This is the first layer of padding on a miniature chair's curved back panel. Heights count from the panel's front, which is 42.9 mm wide and 82.2 mm long along its curve.

A second layer, 2 mm thick and open round each of 13 buttons, goes on top. At the buttons, thread draws the cloth down to 2.7 mm, and something springy must push back there to keep the thread taut. Toward the edges the cloth curves down to the panel. It is still about 3 mm high at 1 mm from the sides and bottom, and at 3 mm from the top.

The tightest bend is a 15.5 mm radius. The back overhangs the wheels, so grams matter. 600 a year; there is no money for a mould.

Sheet foam does this without a mould: it is cut flat and takes the panel's curves as it is glued on. The layer is 3 mm thick, so a button drawn down to 2.7 mm squeezes it by 0.3 mm, and that squeeze keeps the thread taut.

For the same reason it has no openings at the buttons. The needle goes straight through.

The foam stops 1 mm short of the sides and bottom and 3 mm short of the top. At those lines the cloth is about as high as the foam, so a wider sheet would push a ridge into the rounded edge.

I choose 30 kg/m³. The layer is about 41 × 78 × 3 mm, or 9.6 cm³, and weighs 0.3 g. Foam of 100 kg/m³ would weigh nearly 1 g, high up and behind the wheels.

The part in FreeCAD (millimetres):

```python
"""Back padding, lying with its front up (+Z) and its top end toward -X.

The origin is the chair's, not the panel's: the flat middle of the panel's front is at z = -4.04.
"""

import math

import FreeCAD as App
import Part
from FreeCAD import Vector

WIDTH = 50
SIDE_T = 3
INSIDE = WIDTH - 2 * SIDE_T
GLUE = 0.05  # room for glue between the cloth-covered panel and each side of the frame
LOW_AXIS = Vector(-2.4, 0, 22.5)
LEAN = 23
END_FLAT, HOLLOW_R, HOLLOW_TURN, MID_FLAT, CREST_R, CREST_TURN = 2, 42, 42, 39, 14, 35
ROLL_R = 1.5
# the side view, turned so that the back lies flat
SIDE = App.Rotation(Vector(0, 1, 0), LEAN - 90)
CLOTH = 0.5
FORMER_W = INSIDE - 2 * (CLOTH + GLUE)
LOWER_FOAM = (0, 3, 1, 3)


def polar(length, angle):
    return Vector(length * math.cos(math.radians(angle)), 0, length * math.sin(math.radians(angle)))


def back_line(w, inset, crest_turn):
    """Points on the line of the back, w in front of the axes of the round rails at the panel's bottom and top:
    the foot, then start, middle and end of the hollow and of the crest."""
    up = 90 + LEAN
    way = up + HOLLOW_TURN
    hollow = LOW_AXIS + polar(END_FLAT, way) + polar(HOLLOW_R, way - 90)
    crest = hollow + polar(MID_FLAT, up) - polar(HOLLOW_R + CREST_R, up - 90)
    points = [LOW_AXIS + polar(inset, way) + polar(w, way - 90)]
    points += [hollow - polar(HOLLOW_R - w, a - 90) for a in (way, way - HOLLOW_TURN / 2, up)]
    points += [crest + polar(CREST_R + w, a - 90) for a in (up, up + crest_turn / 2, up + crest_turn)]
    return points


def make_back_padding(low, thickness, inset, top_inset):
    # the top end is cut square to the back, within the crest
    crest_turn = CREST_TURN - math.degrees((top_inset - END_FLAT) / (CREST_R + ROLL_R))
    a = back_line(ROLL_R + low, inset, crest_turn)
    b = back_line(ROLL_R + low + thickness, inset, crest_turn)
    outline = [
        Part.LineSegment(a[0], a[1]),
        Part.Arc(a[1], a[2], a[3]),
        Part.LineSegment(a[3], a[4]),
        Part.Arc(a[4], a[5], a[6]),
        Part.LineSegment(a[6], b[6]),
        Part.Arc(b[6], b[5], b[4]),
        Part.LineSegment(b[4], b[3]),
        Part.Arc(b[3], b[2], b[1]),
        Part.LineSegment(b[1], b[0]),
        Part.LineSegment(b[0], a[0]),
    ]
    face = Part.Face(Part.Wire([curve.toShape() for curve in outline]))
    half_w = FORMER_W / 2 - inset
    padding = face.extrude(Vector(0, 2 * half_w, 0))
    padding.Placement = App.Placement(Vector(0, -half_w, 0), SIDE)
    return padding


result = make_back_padding(*LOWER_FOAM)
Part.show(result)
```
